This plate closes the underside of an outdoor robot and carries its 14 kg battery (330 mm across, y −40 to 150) through 3 g shocks; 100 a year. From a datum under the drive axle (x across, y rearward, mm) it joins side plates at x ±215.65 (y −167.3 to 160), wheel wells landing at y 164/166 out to x ±278, sills out to ±260, tubes under y −52/−32, 160/180 and 563/583, a sonar box under x ±91, y −166/−52, and bumpers at y −167.3 and 592.5 on lugs 44 × 9.53 at x ±150, the front pair standing on top of the plate and the rear pair flush with its top. It takes M5 threads at (±183,−10/120), (±117,265), (±75,543); M4 at (±158/±202,232/368), (±35.75,204.25/275.75), (±200,480), (160,205/384); M3 posts at (±70,311/401); floating M5 screws at (±117,205/325); 13 mm bushes at (±229,196/540), (±175,552), (±105,−152); M8 glands at (±69,−95), (−195,531); an M12 vent at (0,−105); live 10 mm posts at (±16/±48,543), held in a plastic block 170 × 34 that is centred on (0,543) and bonded under the plate.

The floor has to seal, weld to its frame and hold many threads, so I make it one flat sheet of 5052-H32, laser-cut. That alloy welds well, and one cut places every hole.

Thickness comes from the battery. At 3 g it weighs 412 N and spans 192 mm between two tubes. Over its 330 mm width, 3.04 mm sheet sees 412 × 192 / 8 / 508 = 19 MPa, where 5052-H32 yields at about 160. Strength alone would allow half the thickness, but that sheet would sag by 5.6 mm under the same load; this one sags by 0.7.

The sheet is too thin to tap, so threads are clinched in: 6.4 mm holes for M5, 5.4 for M4 and 4.2 for the M3 posts. The four floating M5 screws get 6 mm holes, which leave 0.5 mm each way.

The outline is narrow between the side plates and widens behind them to the sills. Two ears reach x ±275, where the wheel wells' rear ends are welded on. One slot of 120 × 25 mm clears all four live posts, by 7 mm at its ends. The posts' block closes it from below, and laps the sheet by 4.5 mm along each side. Two notches, 44.4 mm wide, let the rear bumper's lugs in.

CAD program (CadQuery, mm):

```python
"""Floor."""

import cadquery as cq


def corners_of(dx, dy, x=0, y=0):
    return [(x + i * dx / 2, y + j * dy / 2) for j in (-1, 1) for i in (-1, 1)]


SIDES = (1, -1)  # left, right
CLINCH = {3: 4.2, 4: 5.4, 5: 6.4}  # holes for self-clinching nuts and standoffs
BONDED_WAY = 6  # leaves an M5 screw 0.5 of float
SILL_X, SILL_FRONT, SILL_REAR = 260, 160, 583
FLOOR_T, FLOOR_FRONT, FLOOR_EAR = 3.04, -167.3, (275, 179)
SIDE_X = 222
SIDE_T = 6.35
BAY_X = SIDE_X - SIDE_T
SONAR_X = 69
LUG_X = 150
LUG_L = 44
LUG_T = 9.53
BUMPER_LEAD_X = 195
FLOOR_REAR = SILL_REAR + LUG_T
FLANK_BLOCKS, FLANK_BLOCK_X = (196, 540), 229
TAIL_BLOCKS, TAIL_BLOCK_Y = (175, -175), 552
APRON_SCREWS, APRON_BLOCK_Y = (105, -105), -152
SHELL_SCREWS = [(s * FLANK_BLOCK_X, y) for s in SIDES for y in FLANK_BLOCKS] + [(x, TAIL_BLOCK_Y) for x in TAIL_BLOCKS] + [(x, APRON_BLOCK_Y) for x in APRON_SCREWS]
BUSH_HOLE = 13
GLANDS = [(SONAR_X, -95), (-SONAR_X, -95), (-BUMPER_LEAD_X, 531)]
GLAND_HOLE = 8.2
BATTERY_Y = 55
LEAD_POST_X = 160
LEAD_POSTS_Y = (205, 384)
BOX_SCREWS = corners_of(366, 130)
DRIVER = ((180, 300), (72, 120, 34), corners_of(44, 136))
FAN = (0, 240)
FAN_SCREWS = corners_of(71.5, 71.5)
BREATHER = (0, -105)
BREATHER_HOLE = 12.3
MAIN_BOARD = (0, 356)
MAIN_BOARD_SCREWS = corners_of(140, 90)
DIN_Y = 480
DIN_SCREWS = (-200, 200)
CONTACT_Y = 543
CONTACT_X = (-48, -16, 16, 48)
CONTACT_SCREWS = (-75, 75)
LEG_X = 100
LEG_Y = 265
LEG_HOLE_X, LEG_HOLES_Y = 17, (-60, 60)


def shifted(points, x, y):
    return [(x + u, y + v) for u, v in points]


def unit_screws(unit, side=1):
    (x, y), _, screws = unit
    return shifted(screws, side * x, y)


def floor_nuts():
    """Clinch nuts under the floor, by thread."""
    small = unit_screws(DRIVER) + unit_screws(DRIVER, -1) + shifted(FAN_SCREWS, *FAN) + [(x, DIN_Y) for x in DIN_SCREWS] + LEAD_POSTS
    return {5: shifted(BOX_SCREWS, 0, BATTERY_Y) + GUIDE_PINS, 4: small}


LEG_FEET = [(s * (LEG_X + LEG_HOLE_X), LEG_Y + y) for s in SIDES for y in LEG_HOLES_Y]
GUIDE_PINS = [(s * (LEG_X + LEG_HOLE_X), LEG_Y) for s in SIDES]
LEAD_POSTS = [(LEAD_POST_X, y) for y in LEAD_POSTS_Y]

half = [(BAY_X, FLOOR_FRONT), (BAY_X, SILL_FRONT), (FLOOR_EAR[0], SILL_FRONT), FLOOR_EAR, (SILL_X, FLOOR_EAR[1]), (SILL_X, FLOOR_REAR)]

# plate, with the corners of its ears rounded
floor = (
    cq.Workplane("XY")
    .polyline(half + [(-x, y) for x, y in half[::-1]])
    .close()
    .extrude(FLOOR_T)
    .edges("|Z")
    .filter(lambda e: abs(e.Center().x) > SILL_X - 1 and e.Center().y < FLOOR_EAR[1] + 1)
    .fillet(4)
    .faces(">Z")
    .workplane(origin=(0, 0, 0))
)

for size, points in floor_nuts().items():
    floor = floor.pushPoints(points).hole(CLINCH[size])

floor = (
    floor.pushPoints([(x, CONTACT_Y) for x in CONTACT_SCREWS])
    .hole(CLINCH[5])
    .pushPoints(shifted(MAIN_BOARD_SCREWS, *MAIN_BOARD))
    .hole(CLINCH[3])
    .pushPoints(LEG_FEET)
    .hole(BONDED_WAY)
    .pushPoints(SHELL_SCREWS)
    .hole(BUSH_HOLE)
    .pushPoints(GLANDS)
    .hole(GLAND_HOLE)
    .pushPoints([BREATHER])
    .hole(BREATHER_HOLE)
)

# window for the contacts and notches for the lugs
window = (
    cq.Workplane("XY", origin=(0, CONTACT_Y, 0))
    .rect(CONTACT_X[-1] - CONTACT_X[0] + 24, 25)
    .extrude(FLOOR_T)
    .edges("|Z")
    .fillet(6)
)
notches = (
    cq.Workplane("XY")
    .pushPoints([(s * LUG_X, FLOOR_REAR) for s in SIDES])
    .rect(LUG_L + 0.4, 2 * (FLOOR_REAR - SILL_REAR))
    .extrude(FLOOR_T)
)

result = floor.cut(window).cut(notches)
```
